This pin carries 10 A at 250 V from an outlet's sprung contact into a plug, and 400,000 are needed a year. Measured from the plug's mating face, its 2 x 4 mm blade starts at 4.5 mm and stands free up to the recess floor at 16.5 mm; a hard plastic carrier, moulded round it from 17.7 to 21.0 mm, must hold it against 20 N of push and 17 N of pull, and behind that it joins 1.0 mm² of copper strands whose insulation ends at 25.5 mm. A partition stands 2.7 mm to one side of the pin's axis behind the carrier, the mould's steel has to shut on the pin at both faces of the carrier, and the room is dry.

The pin needs a flat blade, a lock in the carrier and a joint to strands, all on one axis. That suits cold heading in brass, with nickel plating for the sliding blade.

- **Point:** it tapers over 2.0 mm to a 1.2 mm tip, which leads it between the contact's arms.
- **Lock:** a flange of 4.6 mm diameter, 0.8 mm thick, starts at 19.2 mm. That leaves 1.5 mm of carrier in front and 1.0 mm behind. The 17 N pull bears on about 8.7 mm² round the blade, 2.0 MPa, and the 20 N push on 10.5 mm² round the tail, 1.9 MPa.
- **Tail:** a seamless tube, 2.8 mm outside with a 1.6 mm bore, gives the mould's steel a round shut-off. After moulding, its last 3 mm is pressed to 3.2 x 1.8 mm. This squeezes the strands from 1.0 to 0.83 mm² from all sides. The pressed tail reaches 1.6 mm from the axis, 1.1 mm short of the partition.

The model, in CadQuery:

```python
"""Line pin."""

import cadquery as cq

PIN_T = 2
PIN_W = 4
LINE_REACH = 12
RECESS_L = 16.5
WIRE_W = 1.9
WIRE_T = 0.46
WIRE_R = 0.22
TIP_L, TIP_D, PIN_R = 2.2, 1.2, 0.3
FLANGE_X, FLANGE_T, FLANGE_D = 19.2, 0.8, 4.6
TUBE_D, BORE_D, BORE_X, CRIMP_X, CRIMP_WALL, PIN_END = 2.8, 1.6, 21.3, 22, 0.65, 25


def rounded_bar(x, length, width, height, radius):
    section = cq.Sketch().rect(width, height).vertices().fillet(radius)
    return cq.Workplane("YZ", origin=(x, 0, 0)).placeSketch(section).extrude(length)


def pin_profile(reach):
    """Radius and x: the point, the body up to the back of the flange that locks it in the carrier, and the tubular tail."""
    tip, back = RECESS_L - reach, FLANGE_X + FLANGE_T
    tail = [(TUBE_D / 2, back), (TUBE_D / 2, CRIMP_X), (BORE_D / 2, CRIMP_X), (BORE_D / 2, BORE_X), (0, BORE_X)]
    return [(0, tip), (TIP_D / 2, tip), (FLANGE_D / 2, tip + TIP_L), (FLANGE_D / 2, back), *tail]


def open_pin(reach):
    """The pin as far as the crimp, with the flats of its blade and the tube still round."""
    waste = (
        cq.Workplane("YZ")
        .circle(FLANGE_D)
        .extrude(FLANGE_X)
        .cut(rounded_bar(0, FLANGE_X, PIN_T, PIN_W, PIN_R))
    )
    return (
        cq.Workplane("XY")
        .polyline([(x, r) for r, x in pin_profile(reach)])
        .close()
        .revolve(360, (0, 0, 0), (1, 0, 0))
        .cut(waste)
    )


crimp_l = PIN_END - CRIMP_X
crimp = rounded_bar(
    CRIMP_X, crimp_l, WIRE_W + 2 * CRIMP_WALL, WIRE_T + 2 * CRIMP_WALL, WIRE_R + CRIMP_WALL
).cut(rounded_bar(CRIMP_X, crimp_l, WIRE_W, WIRE_T, WIRE_R))

result = open_pin(LINE_REACH).union(crimp)
```
